Two planetary stages in a crawler's travel drive work inside one internal gear, which turns the hub. Datum: the hub's joint face, z outward.

- Gears: module 2.5, 20 degrees. Four planets of 33 teeth, shift -0.3, on a 62.5 mm radius, up to z = 42. Three of 36 teeth, shift -0.11, on 58.25, from z = 64.5 to 89.5.
- The hub has a raised pilot of 253.84 mm, 3.2 high. At z = 92 a cover with a 254 mm recess, 3 deep, is centred on this part.
- Twelve M8 screws pass from cover to hub on a 238 circle. Six 10 mm dowels stand 15 mm out of the hub on the same circle, midway between screws, each within a 0.05 mm position zone.
- Torque: 8,200 N m at peak.
- A sprocket with a 262.5 mm bore slides over the outside.
- Oil inside, mud outside.
- Any gear must fit any hub.
- 240 a year.

The planets' radius fixes the count: 62.5 / 1.25 + 33 = 83 teeth. One tooth form runs the full 92 mm, so a single broaching pass serves both stages.

I turn it from 42CrMo4 tube that is already quenched and tempered. It gets no hardening after cutting, so nothing distorts the teeth or the pilots. Outside it is 262 mm, to let the sprocket pass.

A 254 mm recess sits on the hub with 0.16 mm of play, and a raised pilot at the other end centres the cover. The dowels carry 8,200 / 0.119 = 69 kN, or 11.5 kN each and 146 MPa in shear if all six share. Their holes are held to the same 0.05 mm zone as the hub's and bored to 10.12, so any gear slides onto any hub; the price is that the dowels don't all bear at once. An m6 dowel may measure 10.015, and with both zones used up it needs 10.015 + 0.05 + 0.05 = 10.115 mm. Holes of 10.1 would be 0.015 mm short of that.

A groove in each end face takes a 2 mm O-ring.

The model, in build123d:

```python
"""Ring gear. The hub's joint face, the brief's z = 0, lies at z = 51 here; z points outward in both."""

import math
from collections import namedtuple
from build123d import *

def sin(degrees):
    return math.sin(math.radians(degrees))


def cos(degrees):
    return math.cos(math.radians(degrees))


def tan(degrees):
    return math.tan(math.radians(degrees))


def polar(radius, angle):
    return radius * cos(angle), radius * sin(angle)


def ring_of(circle, count, first=0):
    """Places evenly spaced on a circle of that diameter."""
    return [polar(circle / 2, first + 360 * k / count) for k in range(count)]


Drilling = namedtuple("Drilling", "at along d depth pitch thread flat fit", defaults=(0, 0, False, False))
UP = (0, 0, 1)
DOWN = (0, 0, -1)
COARSE = {5: 0.8, 6: 1, 8: 1.25, 10: 1.5, 12: 1.75, 14: 2, 16: 2}
DRUM_D = 262
DRIVE_BOLTS = 12
MODULE, RING, RING_SHIFT, BACKLASH = 2.5, 83, -0.3, 0.12
HUB_FACE = 51
HUB_PILOT_D, HUB_PILOT_H, HUB_PILOT_PLAY = 254, 3, 0.16  # it centres the ring gear, and one like it on the ring gear centres the cover
RING_END = 143
COVER_PCD = 238
RING_BORE = 202


def path(corners, closed=True):
    """Lines and arcs (start, end, point on the arc or None) through corners (x, y); a third number rounds the corner, or chamfers it if negative."""
    cuts = []
    for k, (x, y, *size) in enumerate(corners):
        here = Vector(x, y)
        if not size or not size[0] or not closed and k in (0, len(corners) - 1):
            cuts.append((here, here, None))
            continue
        back, on = ((Vector(*corners[j % len(corners)][:2]) - here).normalized() for j in (k - 1, k + 1))
        half = math.acos(back.dot(on)) / 2
        leg = size[0] / math.tan(half) if size[0] > 0 else -size[0]
        crown = here + (back + on).normalized() * size[0] * (1 / math.sin(half) - 1) if size[0] > 0 else None
        cuts.append((here + back * leg, here + on * leg, crown))
    steps = []
    for k, cut in enumerate(cuts):
        steps.append(cut)
        if closed or k < len(cuts) - 1:
            steps.append((cut[1], cuts[(k + 1) % len(cuts)][0], None))
    return [step for step in steps if (step[0] - step[1]).length > 1e-6]


def sketch_of(steps, plane=Plane.XY):
    with BuildSketch() as sketch:
        with BuildLine():
            add([Edge.make_line(a, b) if crown is None else Edge.make_three_point_arc(a, crown, b) for a, b, crown in steps])
        make_face()
    face = sketch.sketch.face()
    return plane * (face if face.normal_at().Z > 0 else -face)


def outline(corners, plane=Plane.XY):
    return sketch_of(path(corners), plane)


def tube(bore, outside, start, end, edge=0):
    return [(bore / 2, start, -edge if bore else 0), (outside / 2, start, -edge), (outside / 2, end, -edge), (bore / 2, end, -edge if bore else 0)]


def spin(profile, mode=Mode.ADD):
    revolve(outline(profile, Plane.XZ), axis=Axis.Z, mode=mode)


def groove(inner, outer, start, end):
    spin(tube(inner, outer, start, end), Mode.SUBTRACT)


def tap_drill(hole):
    return round(hole.d - hole.pitch + 0.01, 1)


def drill(holes):
    for hole in holes:
        r = (tap_drill(hole) if hole.pitch and hole.thread < hole.depth else hole.d) / 2
        wall = [(hole.d / 2, 0), (hole.d / 2, hole.thread), (r, hole.thread)] if r < hole.d / 2 else [(r, 0)]
        place = Plane(hole.at, z_dir=hole.along)
        tool = [(0, -0.001), (hole.d / 2, -0.001), *wall[1:], (r, hole.depth), (0, hole.depth + (0 if hole.flat else r / tan(59)))]
        revolve(outline(tool, Plane(hole.at, place.x_dir, -place.y_dir)), axis=Axis(hole.at, hole.along), mode=Mode.SUBTRACT)


def through(places, top, d, depth, tapped=False, fit=False):
    """Holes down through a plate or flange."""
    return [Drilling((x, y, top), DOWN, d, depth, COARSE[d] if tapped else 0, depth if tapped else 0, True, fit) for x, y in places]


def involute(teeth, shift, inner, outer, backlash, module=MODULE):
    """The outline of a spur gear between two radii, with a tooth on +x; 20 degrees pressure angle."""
    pitch_r = module * teeth / 2
    base = pitch_r * cos(20)

    def half_tooth(r):
        pressure = math.acos(min(base / r, 1))
        thick = module * (math.pi / 2 + 2 * shift * tan(20)) - backlash
        return math.degrees(thick / 2 / pitch_r + tan(20) - math.radians(20) - math.tan(pressure) + pressure)

    start = max(inner, base)
    radii = [start + (outer - start) * f for f in ((0, 0.12, 0.35, 0.65, 1) if teeth < 20 else (0, 0.45, 1))]
    steps = []
    for k in range(teeth):
        middle = 360 * k / teeth
        rise, fall = ([Vector(polar(r, middle + way * half_tooth(r))) for r in radii[::-way]] for way in (-1, 1))
        root = [Vector(polar(inner, middle + angle)) for angle in (-half_tooth(start), half_tooth(start), 360 / teeth - half_tooth(start), 180 / teeth)]
        steps += [(root[0], rise[0], None), *zip(rise[::2], rise[2::2], rise[1::2]), (rise[-1], fall[0], Vector(polar(outer, middle))),
                  *zip(fall[::2], fall[2::2], fall[1::2]), (fall[-1], root[1], None), tuple(root[1:])]
    return [step for step in steps if (step[0] - step[1]).length > 1e-6]


HUB_PILOT_R = (HUB_PILOT_D - HUB_PILOT_PLAY) / 2
COVER_SCREWS, RING_DOWELS = ring_of(COVER_PCD, DRIVE_BOLTS), ring_of(COVER_PCD, 6, 15)
RING_RIM, COVER_RIM = HUB_FACE - HUB_PILOT_H, RING_END - HUB_PILOT_H
RING_STEP = COVER_RIM - 0.2
RING_PROFILE = [(RING_BORE / 2, HUB_FACE, -0.5), (HUB_PILOT_D / 2, HUB_FACE), (HUB_PILOT_D / 2, RING_RIM, -0.5), (DRUM_D / 2, RING_RIM, -0.5),
                (DRUM_D / 2, RING_STEP, -0.5), (HUB_PILOT_R, RING_STEP), (HUB_PILOT_R, RING_END, -0.6), (RING_BORE / 2, RING_END, -0.5)]
RING_TEETH = involute(RING, RING_SHIFT, RING_BORE / 2 - 0.2, MODULE * (RING / 2 + 1.25 + RING_SHIFT), -BACKLASH)
RING_HOLES = through(COVER_SCREWS, RING_END, 9.5, RING_END - HUB_FACE)
DOWEL_POSITION = 0.05  # the zone for each dowel hole's axis, in hub and ring gear; all six are finished in one set-up, zeroed on the pilot
DOWEL_PLAY = 2 * DOWEL_POSITION + 0.02  # bored so much over 10; the worst pair of ring gear and hub, with m6 dowels, needs 0.115
RING_DOWEL_HOLES = [Drilling((x, y, HUB_FACE), UP, 10 + DOWEL_PLAY, 16, fit=True) for x, y in RING_DOWELS]
FACE_RING_D, FACE_GROOVE_W, FACE_GROOVE_T = 220, 3, 1.5  # 2 mm O-rings seal it to the hub and the cover

with BuildPart() as gear:
    spin(RING_PROFILE)
    for start in (HUB_FACE, RING_END - FACE_GROOVE_T):
        groove(FACE_RING_D - FACE_GROOVE_W, FACE_RING_D + FACE_GROOVE_W, start, start + FACE_GROOVE_T)
    extrude(sketch_of(RING_TEETH, Plane.XY.offset(HUB_FACE)), RING_END - HUB_FACE, mode=Mode.SUBTRACT)
    drill(RING_HOLES + RING_DOWEL_HOLES)

result = gear.part
```
